Upright that carries a robot's chest and hides its cables. Datum: the floor under the chest's turning axis, -y forward.

- Welded to an aluminium foot plate at z = 247.9 and to a cap at z = 697.
- Carries 11 kg and up to 56 N m from a push.
- A front cover's bosses end at y = -30; 3 mm thread-forming screws enter them from inside the mast at x = ±19, z = 480 and 600.
- A rear cover's inner wall is at y = 60, on two 30 mm M4 spacers at z = 400 and 590.
- A laser bracket needs M4 threads in front at z = 420 and 440.
- Leads with plugs up to 13 x 11 mm enter from both sides and the front at z = 275; two sensor leads, whose plugs pass a 15 mm hole, leave forward at z = 560 and 678.
- One per robot, 300 a year.

Covers on two opposite faces, bosses 30 mm in front and spacers 30 mm behind, ask for flat walls 60 mm apart. A 60 x 60 x 4 square tube of 6061 gives them as stock. It only has to be sawn to 449 mm, then drilled and tapped in a jig before it is welded.

The 4 mm wall holds nearly six turns of an M4 thread. Strength is ample: at the weakest section, where three 24 mm cable holes meet at z = 275, 56 N m gives about 5 MPa. That leaves plenty for the softening beside the welds.

The front cover's screws start inside the tube. Each has a 3.2 mm hole in the front wall and a 10 mm hole opposite, through which screw and driver pass. The sensor leads get 18 mm holes, so that a grommet still leaves 15 mm. The inside, 52 mm square, takes the whole bundle.

CAD program (build123d, mm):

```python
"""Mast."""

import math
from build123d import *

HEAVY = 6.35
THICK = 9.53
PLUG_WAY_D = 15  # passes the small plug, 11 x 7, at the far end of a USB or video lead
UPPER_Z = 232
UPPER_TOP = UPPER_Z + HEAVY
WAY_D = 24
MAST = 60
MAST_WALL = 4
MAST_Z, MAST_TOP, MAST_WAY_Z = UPPER_TOP + THICK, 697, 275
BUMP_Z = 560
COLUMN_SCREWS = [(x, z) for x in (-19, 19) for z in (480, 600)]
COLUMN_BACK_SCREWS = (400, 590)
LASER_BRACKET_Z = (420, 440)
READER_Z = 678
CUT = Mode.SUBTRACT


def point(axis, spot, level):
    """The point at that level of the axis; the spot gives its two other coordinates."""
    xyz = list(spot)
    xyz.insert("xyz".index(axis), level)
    return Vector(*xyz)


def rod(axis, spot, start, end, d, draft=0):
    """A round bar along an axis, which widens toward its end by the draft."""
    a, b = point(axis, spot, start), point(axis, spot, end)
    length, plane = abs(end - start), Plane(a, z_dir=b - a)
    return Solid.make_cone(d / 2, d / 2 + length * math.tan(math.radians(draft)), length, plane) if draft else Solid.make_cylinder(d / 2, length, plane)


def rods(axis, spots, start, end, d, draft=0, mode=Mode.ADD):
    add([rod(axis, spot, start, end, d, draft) for spot in spots], mode=mode)


def holes(axis, spots, start, end, d, draft=0):
    rods(axis, spots, start, end, d, draft, CUT)


def block(x, y, z, mode=Mode.ADD):
    add(Solid.make_box(x[1] - x[0], y[1] - y[0], z[1] - z[0], Plane((x[0], y[0], z[0]))), mode=mode)


def both(size):
    return -size / 2, size / 2


MAST_SENSOR_WAYS, SENSOR_WAY_D, DRIVER_WAY_D = [(0, BUMP_Z), (0, READER_Z)], PLUG_WAY_D + 3, 10

half = MAST / 2
with BuildPart() as part:
    block(both(MAST), both(MAST), (MAST_Z, MAST_TOP))
    block(both(MAST - 2 * MAST_WALL), both(MAST - 2 * MAST_WALL), (MAST_Z, MAST_TOP), CUT)
    holes("x", [(0, MAST_WAY_Z)], -half, half, WAY_D)
    holes("y", [(0, MAST_WAY_Z)], -half, 0, WAY_D)
    holes("y", MAST_SENSOR_WAYS, -half, 0, SENSOR_WAY_D)
    holes("y", COLUMN_SCREWS, -half, 0, 3.2)
    holes("y", COLUMN_SCREWS, half, 0, DRIVER_WAY_D)
    holes("y", [(0, z) for z in LASER_BRACKET_Z], -half, 0, 4)
    holes("y", [(0, z) for z in COLUMN_BACK_SCREWS], half, 0, 4)

result = part.part
```
